Inside a robot's hollow column a cable harness must be anchored and split into plugs. Design the support, 300 a year.

The column's tube has a 130 mm bore and a 7.5 mm wall. Measure from its axis and its lower end. Two countersunk M4 holes come through the wall at −y, at heights 107 and 123.

The support carries, all facing −x:
- a cable clamp with two M3 screws, 20 apart, centred on the axis at height 74;
- a plug clip with one M3 screw on the axis at height 122;
- two M4 earth lugs, 24 to each side, at height 73.

The harness coils round the bore below height 55. Two cables pass upward at y = 38. A motor comes down for service at x above 26. The load is only the cables' own pull, about 20 N, while the column turns. The support is also the column's earth point.

Everything carried faces one way, so a flat bar on edge across the bore will do: 10 mm thick, milled from 6061-T6. It lies within 5 mm of the axis plane, which leaves the +x side free for the motor.

The lower part is 60 mm wide and holds the clamp and both earth lugs side by side. It stops at y = 30, short of the passing cables. Only the upper 30 mm runs out to the wall as an arm, which is high enough for both wall screws.

The arm's end is rounded to the tube's 130 mm bore and seats on it. Two M4 threads, 10.5 mm deep and 16 mm apart, take the screws from outside and keep the bar from tilting. The other threads go right through the 10 mm, which is simple to tap. Toothed washers under the lugs can bite through the anodising. The arm's end has no such washer: anodised all over, the bar would give the tube no sure earth. So both M4 wall threads are plugged while the bar is anodised, and stay bare. The tube's designer is asked to keep its two countersinks bare as well, each 9.4 wide; the screws then carry the earth from bar to tube. Thread lock on them does no harm, since the tightened flanks still press metal on metal; the usual earth test of each robot, from lug to tube, checks it.

The part in build123d (millimetres):

```python
"""Plug bar. About the column's axis, and rounded at its root to the tube's bore; what it carries lies on its face at -x.
z = 0 is the bar's lower edge, 66 above the tube's lower end. The constants give heights over the robot's underside, where the tube's lower end is at 384."""

from build123d import *

PITCH = {2: 0.4, 3: 0.5, 4: 0.7, 5: 0.8, 6: 1, 10: 1}  # by thread size; M10 is a fine thread
COLUMN_D = 150
SHELL_T = 2.5
TUBE_D = COLUMN_D - 2 * SHELL_T
TUBE_BORE = 130
PLUG_BAR_T, PLUG_BAR_W, PLUG_BAR_Z, PLUG_BAR_ARM, PLUG_BAR_TOP, PLUG_BAR_SCREWS = 10, 60, 450, 484, 514, (491, 507)
BUNDLE_CLAMP_Z = 458
BUNDLE_CLAMP_PITCH = 20
COLUMN_PLUG_Z = 506
COLUMN_EARTHS = [(24, 457), (-24, 457)]
X = (1, 0, 0)
Y = (0, 1, 0)
NX = (-1, 0, 0)
LOW = (Align.CENTER, Align.CENTER, Align.MIN)


def facing(way, points):
    """Places on a face that looks that way."""
    return [Plane(origin=p, x_dir=X if abs(way[0]) < 0.5 else Y, z_dir=way).location for p in points]


def radial(r, angles, rows):
    return [Rot(0, 0, a) * Pos(r, 0, z) * Rot(0, 90, 0) for a in angles for z in rows]


def bore(places, d, depth):
    with Locations(*places):
        Hole(d / 2, depth)


def tap(places, m, depth):
    """Blind threads, with the tap drill two pitches deeper."""
    bore(places, m, depth)
    bore(places, m - PITCH[m], depth + 2 * PITCH[m])


def rod(d, z0, z1, at=(0, 0), mode=Mode.ADD):
    with Locations((*at, z0)):
        Cylinder(d / 2, z1 - z0, align=LOW, mode=mode)


def shape(corners, plane=Plane.XY):
    """A sketch through corners (u, v) or (u, v, radius)."""
    area = sum(a[0] * b[1] - b[0] * a[1] for a, b in zip(corners, corners[1:] + corners[:1]))
    with BuildSketch(plane) as sketch:
        Polygon(*[c[:2] for c in (corners if area > 0 else corners[::-1])], align=None)
        for u, v, radius in [c for c in corners if len(c) > 2]:
            fillet(sketch.vertices().sort_by_distance((u, v, 0))[0], radius)
    return sketch.sketch


BUNDLE_CLAMP_SCREWS = [(k * BUNDLE_CLAMP_PITCH / 2, BUNDLE_CLAMP_Z) for k in (-1, 1)]

half, arm, top = PLUG_BAR_W / 2, PLUG_BAR_ARM - PLUG_BAR_Z, PLUG_BAR_TOP - PLUG_BAR_Z
with BuildPart() as bar:
    extrude(shape([(-half, 0, 4), (half, 0, 4), (half, top, 4), (-TUBE_D / 2, top), (-TUBE_D / 2, arm), (-half, arm, 9)], Plane.YZ), PLUG_BAR_T / 2, both=True)
    rod(TUBE_BORE, 0, top, mode=Mode.INTERSECT)
    tap(radial(TUBE_BORE / 2, [-90], [z - PLUG_BAR_Z for z in PLUG_BAR_SCREWS]), 4, 10.5)  # plugged for anodising: bare threads, whose screws earth the tube
    for m, holes in ((3, BUNDLE_CLAMP_SCREWS + [(0, COLUMN_PLUG_Z)]), (4, COLUMN_EARTHS)):
        bore(facing(NX, [(-PLUG_BAR_T / 2, y, z - PLUG_BAR_Z) for y, z in holes]), m, PLUG_BAR_T)

result = bar.part
```
